- Hangs a layer gripper on a robot's tool swivel. Datum: tool axis, top face; mm.
- Swivel, above: flat face 200 across, spigot 110 reaching 8 down. Six M12 screws on a 160 circle, at 30°, 90° and so on, come from below.
- Two 12 mm pins at x ±80 locate plate and swivel. They are pressed in here and stand 11 proud.
- Two beams, 63.5 square, run along y at x ±348 and rest on the top face. Four M8 screws hold each from above, on its centre line at y ±60 and ±175. The gripper's sides hang on them.
- Underneath: valve block at (0, 155), two M6 screws 124 apart; gate bracket, two M8 screws at x −335, y ±18.
- Load: 250 kg in all, doubled in a hard stop; 1.5 kNm of twist about the tool axis.
- Every kilogram saved is payload.
- 400 a year.

Weight counts against payload, so this is aluminium plate with windows. It measures 759.5 × 400 mm and is 15.88 mm thick. The beams lie on top, so the gripper's weight presses on the plate and doesn't pull on their screws.

Four windows of 190 × 120 mm leave 160 mm of width where they begin, 123 mm from the axis. Half the load, 1.23 kN on a 225 mm arm, bends that section to 41 MPa. A hard stop doubles it, still well under the yield of 5052-H32.

The pins take the twist: 1.5 kNm over 160 mm is 9.4 kN each, or about 60 MPa on 13 mm of hole. Both holes are reamed in one set-up, so their distance comes from the machine. The spigot has a free hole of 113 mm, because the pins do the locating.

The outline is flat and needs no accuracy, so plasma cuts it. The screw holes are then drilled or tapped and the edges deburred.

The part in CadQuery (millimetres):

```python
"""Top plate. Its underside lies at z = 0; the brief's datum, the top face, is at z = 15.88."""

import math
import cadquery as cq

CLEAR = {3: 3.4, 4: 4.5, 5: 5.5, 6: 6.6, 8: 9, 10: 11, 12: 13.5, 16: 17.5, 20: 22, 24: 26}
SIDES = -1, 1


def polar(r, angle):
    return r * math.cos(math.radians(angle)), r * math.sin(math.radians(angle))


def circle(count, d, start=0):
    return [polar(d / 2, start + 360 * k / count) for k in range(count)]


def four(x, y):
    return [(x, y), (-x, y), (-x, -y), (x, -y)]


TOOL_THREADS = circle(12, 160)[1:]
TOOL_DOWEL = (80, 0)
TOOL_SCREWS = TOOL_THREADS[::2]
TOP_DOWELS = [(s * TOOL_DOWEL[0], 0) for s in SIDES]
BEAM = 63.5
TOP_BEAM_X = 348
TOP_THICK = 15.88
TOP_SCREW_Y = (-175, -60, 60, 175)
TOP_SCREWS = [(s * TOP_BEAM_X, y) for s in SIDES for y in TOP_SCREW_Y]
GATE_BRACKET_SCREWS = [(-335, y) for y in (-18, 18)]
VALVE_AT = (0, 155)
VALVE_SCREWS = [(VALVE_AT[0] + x, VALVE_AT[1] + y) for x, y in [(-62, 0), (62, 0)]]

windows = (
    cq.Workplane("XY")
    .pushPoints(four(218, 90))
    .rect(190, 120)
    .extrude(TOP_THICK)
    .edges("|Z")
    .fillet(30)
)

# Threads are drawn at their major diameter.
result = (
    cq.Workplane("XY")
    .box(2 * TOP_BEAM_X + BEAM, 400, TOP_THICK, centered=(True, True, False))
    .edges("|Z")
    .fillet(20)
    .cut(windows)
    .faces(">Z")
    .workplane(origin=(0, 0, TOP_THICK))
    .pushPoints([(0, 0)])
    .hole(113)
    .pushPoints(VALVE_SCREWS)
    .hole(6)
    .pushPoints(TOP_SCREWS + GATE_BRACKET_SCREWS)
    .hole(8)
    .pushPoints(TOOL_SCREWS)
    .hole(CLEAR[12])
    .pushPoints(TOP_DOWELS)
    .hole(12)
)
```
